This lever presses a drum's hoop onto the foot of a pedal. From its pivot axis, forward and up positive: a 5 mm pin crosses between two ears 20.6 mm apart at their narrowest. The hoop, 5 to 12 mm thick, lies on a shelf about 15.8 mm below, and is pressed 30.5 mm ahead through a rubber facing 2.5 mm thick. The facing covers 25 to 36 mm ahead and has two 4 mm studs, 10 mm apart. An M8 wing screw works 66 mm behind, its tip on a plate 23.8 mm below. Under the lever the post's foot reaches 30.8 mm back, with its top 11.3 mm below between the ears and 11.8 mm below at the rear edge. The lever rocks from 8° nose-up to 10° nose-down. At 600 N on the screw the hoop gets 1,300 N and the pin 1,900 N. 30,000 a year.

Turning the screw lifts the tail, and 66 mm against 30.5 mm more than doubles its force at the hoop. The lever is die-cast in aluminium A380, parted along its underside, with the pivot drilled and the tail tapped.

The body is 20 mm wide to fit the ears, with a 5.2 mm bore that runs free on the pin. The pin bears on the bore's lower side, which a coring slot shortens to about 15 mm: 1,900 / (5 × 15) = 25 MPa.

Behind the pivot the underside rises from 8 to 5 mm below the axis, so it clears the post's foot when the nose is up. Past the foot the lever steps down to a tail 8 mm thick, all of it threaded M8. The slope of this step has its corners 31 and 38 mm back, which leaves about 0.7 mm to the foot's rear edge at 8° nose-up. With both corners 1 mm further forward, it would overlap that edge by just under 0.1 mm.

The nose widens to 35 mm to spread the load along the hoop, and its flat sole has two holes for the facing's studs. The tail's end rests on the plate at 8° nose-up, which sets the widest opening. Pockets from below keep the casting's walls even.

The part in FreeCAD (millimetres):

```python
"""Clamp lever."""

import math

import FreeCAD as App
import Part
from FreeCAD import Vector

DRAFT, CORE_DRAFT, ROOT_R = 1.5, 2.5, 0.8  # outside faces and pockets of the castings
PIVOT_BORE = 5.2
LEVER_W, TAIL_Y, TAIL_TOP, TAIL_UNDER, LEVER_TOP, LEVER_UNDER = 20, -66, -5.5, -13.5, 4.5, -5
NOSE_W, NOSE_Y, NOSE_TOP = 35, (8.5, 36.5), 10
LEVER_BELLY, SOLE = -8, -4.2  # under the pivot and under the nose
LEVER_UNDERSIDE = [(-80, TAIL_UNDER), (-38, TAIL_UNDER, 5), (-31, LEVER_UNDER, 6), (-4, LEVER_BELLY, 20), (6, LEVER_BELLY, 5), (12, SOLE, 3), (45, SOLE)]  # the step to the tail clears the post's foot
JAW_BACK = 25
JAW_Y = 30.5
STUD_D = 4
STUD_X = 5
TAIL_BORE = 8

X, Z = Vector(1, 0, 0), Vector(0, 0, 1)


def drafted(x0, x1, y0, y1, radii, start, end, angle=DRAFT):
    """A rectangle extruded along z from start up to end, its sides leaning in by angle.

    radii are those of the corners at y0 and at y1.
    """
    high = end - start
    lean = high * math.tan(math.radians(angle))
    # a wedge narrows along y, so it is made lying down and then stood up
    solid = Part.makeWedge(
        x0, start, -y1, -y1 + lean, x0 + lean,
        x1, end, -y0, -y0 - lean, x1 - lean,
    ).rotated(Vector(), X, 90)
    r0, r1 = radii
    corners = [
        (x1 - r1, y1 - r1, r1, 0),
        (x0 + r1, y1 - r1, r1, 90),
        (x0 + r0, y0 + r0, r0, 180),
        (x1 - r0, y0 + r0, r0, 270),
    ]
    for x, y, r, turn in corners:
        if r:
            # a quarter of a cone takes the place of the sharp corner
            centre = Vector(x, y, start)
            sharp = Part.makeBox(r + 1, r + 1, high, centre).rotated(centre, Z, turn)
            rounded = Part.makeCone(r, r - lean, high, centre, Z, 90).rotated(centre, Z, turn)
            solid = solid.cut(sharp).fuse(rounded)
    return solid.removeSplitter()


def fillet_top(solid, r):
    top = max(solid.Faces, key=lambda f: f.CenterOfMass.z)
    return solid.makeFillet(r, top.Edges)


def pocket(x0, x1, y0, y1, r, start, end):
    """The core of a drafted pocket, with the radius ROOT_R round its floor."""
    return fillet_top(drafted(x0, x1, y0, y1, (r, r), start, end, CORE_DRAFT), ROOT_R)


def side_profile(corners, width):
    """The outline through the corners (y, z) or (y, z, radius), extruded by width each way along x."""
    points = [Vector(-width, c[0], c[1]) for c in corners]
    arcs, ends = [], []
    for i, (p, corner) in enumerate(zip(points, corners)):
        if len(corner) == 2:
            arcs.append(None)
            ends.append((p, p))
            continue
        r = corner[2]
        back = (points[i - 1] - p).normalize()
        ahead = (points[(i + 1) % len(points)] - p).normalize()
        half = back.getAngle(ahead) / 2
        first = p + back * (r / math.tan(half))
        last = p + ahead * (r / math.tan(half))
        middle = p + (back + ahead).normalize() * (r / math.sin(half) - r)
        arcs.append(Part.Arc(first, middle, last).toShape())
        ends.append((first, last))
    edges = []
    for i, arc in enumerate(arcs):
        if arc:
            edges.append(arc)
        edges.append(Part.LineSegment(ends[i][1], ends[(i + 1) % len(ends)][0]).toShape())
    return Part.Face(Part.Wire(edges)).extrude(Vector(2 * width, 0, 0))


def jaw_studs(high):
    r = STUD_D / 2
    tip = r - high * math.tan(math.radians(CORE_DRAFT))
    return [Part.makeCone(r, tip, high, Vector(x, JAW_Y, SOLE)) for x in (-STUD_X, STUD_X)]


def lever_casting():
    half, y0 = LEVER_W / 2, NOSE_Y[0]
    top = [(45, 20), (y0 + 1, 20), (y0 + 1, 7.5), (-4, LEVER_TOP), (-35, LEVER_TOP, 17), (-43, TAIL_TOP, 1), (-80, TAIL_TOP)]
    lever = drafted(-half, half, TAIL_Y - half, y0 + 2, (half - 0.5, 0), TAIL_UNDER, NOSE_TOP - 2)
    lever = lever.common(side_profile([*LEVER_UNDERSIDE, *top], LEVER_W))
    nose = drafted(-NOSE_W / 2, NOSE_W / 2, *NOSE_Y, (2, 15), LEVER_BELLY, NOSE_TOP)
    nose = fillet_top(nose, 1).common(side_profile([*LEVER_UNDERSIDE, (45, 20), (-80, 20)], NOSE_W))
    lever = lever.fuse(nose).removeSplitter()
    # cored from below
    for x0, x1 in ((-13.5, -7), (-3.5, 3.5), (7, 13.5)):
        lever = lever.cut(pocket(x0, x1, y0 + 3, JAW_BACK - 0.5, 2, LEVER_BELLY, NOSE_TOP - 4))
    lever = lever.cut(pocket(-2.8, 2.8, TAIL_Y + 9, 8, 2, TAIL_UNDER, TAIL_TOP - 4.5))
    lever = lever.cut(pocket(-2.6, 2.6, -34, 8, 2, TAIL_TOP - 6, -1))
    for stud in jaw_studs(NOSE_TOP - 4 - SOLE):
        lever = lever.cut(stud)
    return lever


pivot_bore = Part.makeCylinder(PIVOT_BORE / 2, 2 * LEVER_W, Vector(-LEVER_W, 0, 0), X)
tail_bore = Part.makeCylinder(TAIL_BORE / 2, 2 * LEVER_W, Vector(0, TAIL_Y, -LEVER_W))

result = lever_casting().cut(pivot_bore).cut(tail_bore).removeSplitter()
Part.show(result)
```
